This part closes the underside of a pool cleaner and leads the dirty water into its valve. The foot's hollow is 108 mm across with two flats 105 mm apart, with a pad below it, up to 10 mm above the floor. The valve's tube leans at 45° and crosses the foot's axis 6.5 mm above the floor; from there up the tube, a soft lip of about 32 mm bore waits at 41 mm and the valve's cassette, 49 mm inside, begins at 38 mm. Two pull stirrups hang from the cassette down to 20 mm, outside 41 mm diameter. The body's wall has two windows, from 31 to 34 mm, 32.5° either side of the back, where its inside radius is 30.2 mm about an axis 4 mm behind the tube's. Owners must free the part with a small screwdriver. Gravel of 5 mm, chlorine; 40,000 a year.

Plate, throat and catches can be one injection moulding in ASA if everything is drawn along the leaning throat, so every wall tapers that way.

The throat is 36 mm across at its end, which clears the stirrups, and its bore is never under 27 mm. It presses 0.7 mm into the soft lip and seals there. Three ribs pilot it in the cassette with 0.15 mm a side, and a heel on the body's wall keeps the plate square. The plate is 104.6 mm across and 2.5 mm thick, and its rim leans with the tube so that it can enter at 45°.

Two tabs, 2.5 mm thick at the root with 25 mm free, snap into the windows with 1.4 mm barbs. That bend strains them by 1.5 x 2.5 x 1.4 / 25² = 0.8%. A rib behind each stops it after 1.9 mm, at 1.1%, so a screwdriver cannot bend it further.

CAD program (CadQuery, mm):

```python
"""Base plate. The origin is where the tube's axis crosses the foot's; Z runs up the tube, X to its back. The hood is the body's wall round the tabs."""

import math
import cadquery as cq

LEAN = 45
AXIS_HEIGHT = 6.5  # above the floor, where the tube's axis crosses the foot's
UP = cq.Vector(math.cos(math.radians(LEAN)), 0, math.sin(math.radians(LEAN)))
FLOOR = cq.Plane(origin=UP * -AXIS_HEIGHT, xDir=(UP.z, 0, -UP.x), normal=UP)
DRAFT = math.tan(math.radians(0.6))
FLANGE_R = 64
NECK_LOW = 10
BODY_START = -45  # throat, ribs and tabs start below the plate and are cut off at it
HOOD_END, HOOD_R, HOOD_SHIFT, HOOD_TAPER = 53, 32, 4, math.tan(math.radians(2.4))
HOOD_WALL = 2.7
WINDOW_LOW = 31
WINDOW_TOP = 34
CASSETTE_R = 26.5
CASSETTE_WALL = 2
INLET_WALL = 47
VALVE_R = 13
VALVE_FLANGE = 3
VALVE_LIP, LIP_BEND = 3, 0.7  # a thin leaning lip that the throat bends with a finger's force
PLATE_R, PLATE = 52.3, 2.5
THROAT_TOP = INLET_WALL - VALVE_FLANGE - VALVE_LIP + LIP_BEND
THROAT_R, THROAT_WALL, THROAT_TAPER = 18, 2.2, math.tan(math.radians(1.5))
PILOT_ANGLE, HEEL_TOP, HEEL_PLAY = 140, -5, 0.1  # pilots in the cassette and a heel on the hood's wall keep the plate square
TAB_ANGLE, TAB_WIDTH, TAB_THICK, TAB_FREE = 32.5, 6.5, 2.2, 25
TAB_TRAVEL = 1.9  # a rib behind each tab keeps the screwdriver from bending it further
TAB_BARB, TAB_NOSE = 1.4, 3.6  # the nose ramps at 35 degrees; a screwdriver through the window frees the barb


def outline(corners, plane="XZ", origin=(0, 0, 0)):
    return cq.Workplane(plane, origin=origin).polyline(corners).close()


def hood_r(height):
    return HOOD_R + (HOOD_END - height) * HOOD_TAPER


HOOD_ORIGIN = (HOOD_SHIFT, 0, 0)
HOOD_AXIS = (HOOD_ORIGIN, (HOOD_SHIFT, 0, 1))


def throat_r(height):
    return THROAT_R + (THROAT_TOP - height) * THROAT_TAPER


THROAT_BORE = [(throat_r(BODY_START) - THROAT_WALL, BODY_START), (throat_r(THROAT_TOP - 5) - THROAT_WALL, THROAT_TOP - 5), (VALVE_R + 0.5, THROAT_TOP - 1.5), (VALVE_R + 0.7, THROAT_TOP)]
TAB_R = hood_r(WINDOW_LOW) - HOOD_WALL - 0.15
TAB_CATCH = WINDOW_LOW + 0.02
TAB_ROOT_R = TAB_R - (TAB_CATCH - BODY_START) * DRAFT


def rib(low, low_length, low_width, high, high_length, high_width):
    """A tapered rib that runs from the Z axis along X."""
    return (
        cq.Workplane("XY", origin=(0, 0, low))
        .moveTo(low_length / 2, 0)
        .rect(low_length, low_width)
        .workplane(offset=high - low)
        .moveTo(high_length / 2, 0)
        .rect(high_length, high_width)
        .loft(ruled=True)
    )


def tab_sector(corners, side):
    """An outline swept round the hood's axis over one tab's width, which grows toward the plate for draft."""
    root = TAB_WIDTH / 2 + (WINDOW_TOP - BODY_START) * DRAFT
    width = outline([(-root, BODY_START), (root, BODY_START), (TAB_WIDTH / 2, WINDOW_TOP + 1), (-TAB_WIDTH / 2, WINDOW_TOP + 1)], "YZ").extrude(FLANGE_R)
    return (
        outline(corners, origin=HOOD_ORIGIN)
        .revolve(TAB_ANGLE, (0, 0, 0), (0, 1, 0))
        .rotate(*HOOD_AXIS, -TAB_ANGLE / 2)
        .intersect(width)
        .rotate(*HOOD_AXIS, side * TAB_ANGLE)
    )


def barb_room(side):
    """The notch in the plate under a barb."""
    ramp = outline([(0, BODY_START), (TAB_R + 18, BODY_START), (TAB_R + 5, TAB_CATCH), (0, TAB_CATCH)], origin=HOOD_ORIGIN).extrude(TAB_WIDTH, both=True)
    return (
        tab_sector([(TAB_ROOT_R, BODY_START), (PLATE_R, BODY_START), (PLATE_R, TAB_CATCH), (TAB_R, TAB_CATCH)], 0)
        .intersect(ramp)
        .rotate(*HOOD_AXIS, side * TAB_ANGLE)
    )


def make_base_plate():
    part = (
        outline([(0, BODY_START), (throat_r(BODY_START), BODY_START), (THROAT_R, THROAT_TOP), (0, THROAT_TOP)])
        .revolve(360, (0, 0, 0), (0, 1, 0))
        .faces(">Z")
        .edges()
        .fillet(0.5)
    )

    pilot = CASSETTE_R - CASSETTE_WALL - 0.15
    for angle in (0, PILOT_ANGLE, -PILOT_ANGLE):  # ribs that pilot the throat in the cassette
        part = part.union(rib(BODY_START, pilot + 0.9, 3, THROAT_TOP - 0.5, pilot, 1.3).rotate((0, 0, 0), (0, 0, 1), angle))

    heel = [(HOOD_SHIFT + hood_r(z) - HOOD_WALL - HEEL_PLAY, z) for z in (BODY_START, HEEL_TOP)]
    heel_width = outline([(-1.6, BODY_START), (1.6, BODY_START), (0.9, HEEL_TOP + 25), (-0.9, HEEL_TOP + 25)], "YZ").extrude(FLANGE_R)
    part = part.union(
        outline([(THROAT_R, BODY_START), *heel, (THROAT_R, HEEL_TOP + 25)])
        .extrude(2, both=True)
        .intersect(heel_width)
    )

    tab = [(TAB_ROOT_R, BODY_START), (TAB_R, TAB_CATCH), (TAB_R + 0.15 + TAB_BARB, TAB_CATCH), (TAB_R + 0.1 + TAB_BARB, TAB_CATCH + 0.6), (TAB_R - 0.6, TAB_CATCH + TAB_NOSE),
           (TAB_R - TAB_THICK, TAB_CATCH + TAB_NOSE), (TAB_ROOT_R - TAB_THICK - 0.9, BODY_START)]
    stop = TAB_R - TAB_THICK - TAB_TRAVEL
    for side in (1, -1):
        part = part.union(tab_sector(tab, side))
        for brace in (
            rib(BODY_START, TAB_ROOT_R - 1, 3, TAB_CATCH - TAB_FREE, TAB_ROOT_R - 1, 1.9),
            rib(TAB_CATCH - TAB_FREE, stop + 0.3, 1.9, WINDOW_TOP, stop, 1.3),
        ):
            part = part.union(brace.translate(HOOD_ORIGIN).rotate(*HOOD_AXIS, side * TAB_ANGLE))

    above = cq.Workplane(FLOOR).workplane(offset=NECK_LOW + PLATE / 2).rect(4 * PLATE_R, 4 * PLATE_R).extrude(2 * PLATE_R)
    part = part.intersect(above)

    plate = (  # the rim leans with the tube
        cq.Workplane(FLOOR)
        .workplane(offset=NECK_LOW)
        .moveTo(PLATE / 2, 0)
        .circle(PLATE_R)
        .workplane(offset=PLATE)
        .moveTo(-PLATE / 2, 0)
        .circle(PLATE_R - 0.2)
        .loft(ruled=True)
    )
    part = part.union(plate)

    for side in (1, -1):
        part = part.cut(barb_room(side))
    bore = outline([(0, BODY_START), *THROAT_BORE, (0, THROAT_TOP)]).revolve(360, (0, 0, 0), (0, 1, 0))
    return part.cut(bore)


result = make_base_plate()
```
